The soft end of a prosthetic finger has to grip smooth objects with about 24 N, and pinch against a thumb on its pad, some 12 to 14 mm from its base. It goes over a nylon core that rises from a flat end face 14.8 mm wide and 14.6 mm high: 8 x 6.4 mm for the first 8 mm, then a barb of 9 x 7.4 mm, tapering to 5.2 x 4 mm at 17.5 mm. The core's corners are rounded to 2.5 mm, to 3 mm at the barb and 1.8 mm at the nose, and its axis lies 0.3 mm nearer the back of the finger than the middle of the end face. Four are used on a hand, 600 a year; they meet skin oil and household dirt, must not pull off, and may be at most 25 mm long.

Nitrile rubber grips well and stands skin oil. The tip is pressed in a mould, since its thickness changes everywhere and sheet could not follow it.

The pocket has exactly the core's shape, barb included. The rubber stretches over the barb, closes behind it, and is bonded, so a pull works against the step as well as the glue. The same stretch lets the part come off the mould's core.

Outside, the base matches the end face, 14.8 mm wide, and the tip narrows to a rounded end at 21 mm. That leaves 3.5 mm of rubber beyond the core. Over the pad, from 8 to 14 mm, the rubber is about 3.5 mm thick: enough to settle round an edge, while the core behind it keeps a pinch from folding the tip.

The model, in CadQuery:

```python
"""Fingertip."""

import math
import cadquery as cq


def polar(r, angle, u=0, v=0):
    return u + r * math.cos(math.radians(angle)), v + r * math.sin(math.radians(angle))


FINGERTIP_ROWS = [(0, -7.4, 7.4, -7.6, 7, 2.4), (8, -7.2, 7.2, -7.3, 6.4, 2.3), (14, -6.3, 6.3, -6, 5.3, 2.2), (18, -4.6, 4.6, -4, 3.9, 2.1), (20.2, -2.5, 2.5, -2, 2.3, 2), (21, -0.6, 0.6, -0.4, 0.7, 2)]


def oblong(w, h, r):
    return cq.Sketch().rect(2 * w, 2 * h).vertices().fillet(r)


def ring(row, count, seam=-90):
    """One section of a skin."""
    x, y0, y1, z0, z1, full = row
    points = []
    for k in range(count):
        c, s = polar(1, 360 * k / count + seam)
        r = (abs(c) ** full + abs(s) ** full) ** (-1 / full)
        points.append(cq.Vector(x, (y0 + y1) / 2 + (y1 - y0) / 2 * r * c, (z0 + z1) / 2 + (z1 - z0) / 2 * r * s))
    return cq.Wire.assembleEdges([cq.Edge.makeSpline(points, periodic=True, parameters=list(range(count + 1)))])


def skin(rows, count=20, steps=14, seam=-90):
    """A smooth solid through the rows."""
    spans = [math.hypot(b[0] - a[0], max(abs(v - u) for u, v in zip(a[1:5], b[1:5]))) for a, b in zip(rows, rows[1:])]
    rates = [[(v - u) / h for u, v in zip(a, b)] for a, b, h in zip(rows, rows[1:], spans)]
    tangents = [rates[0], *([2 * p * q / (p + q) if p * q > 0 else 0 for p, q in zip(a, b)] for a, b in zip(rates, rates[1:])), rates[-1]]
    sections = []
    for i in range(steps + 1):
        s, k = i * sum(spans) / steps, 0
        while k < len(spans) - 1 and s > spans[k]:
            s, k = s - spans[k], k + 1
        t, h = s / spans[k], spans[k]
        row = [(1 + 2 * t) * (1 - t) ** 2 * a + t * (1 - t) ** 2 * h * p + t * t * (3 - 2 * t) * b + t * t * (t - 1) * h * q for a, b, p, q in zip(rows[k], rows[k + 1], tangents[k], tangents[k + 1])]
        sections.append(ring(row, count, seam))
    return cq.Solid.makeLoft(sections)


FINGER_CORE = ((4, 3.2, 8), (2.6, 2, 17.5))
BARB = 0.5


def tip_core(size):
    """The barbed core that a rubber tip is pushed over and bonded to, with rubber-toughened cyanoacrylate."""
    (w, h, barb), (nose_w, nose_h, end) = size
    shank = cq.Workplane("YZ").placeSketch(oblong(w, h, 2.5)).extrude(barb)
    head = (
        cq.Workplane("YZ", origin=(barb, 0, 0))
        .placeSketch(
            oblong(w + BARB, h + BARB, 2.5 + BARB),
            oblong(nose_w, nose_h, nose_h - 0.2).moved(cq.Location(cq.Vector(0, 0, end - barb))),
        )
        .loft()
    )
    return shank.union(head)


tip = cq.Workplane(obj=skin(FINGERTIP_ROWS)).cut(tip_core(FINGER_CORE))

result = tip
```
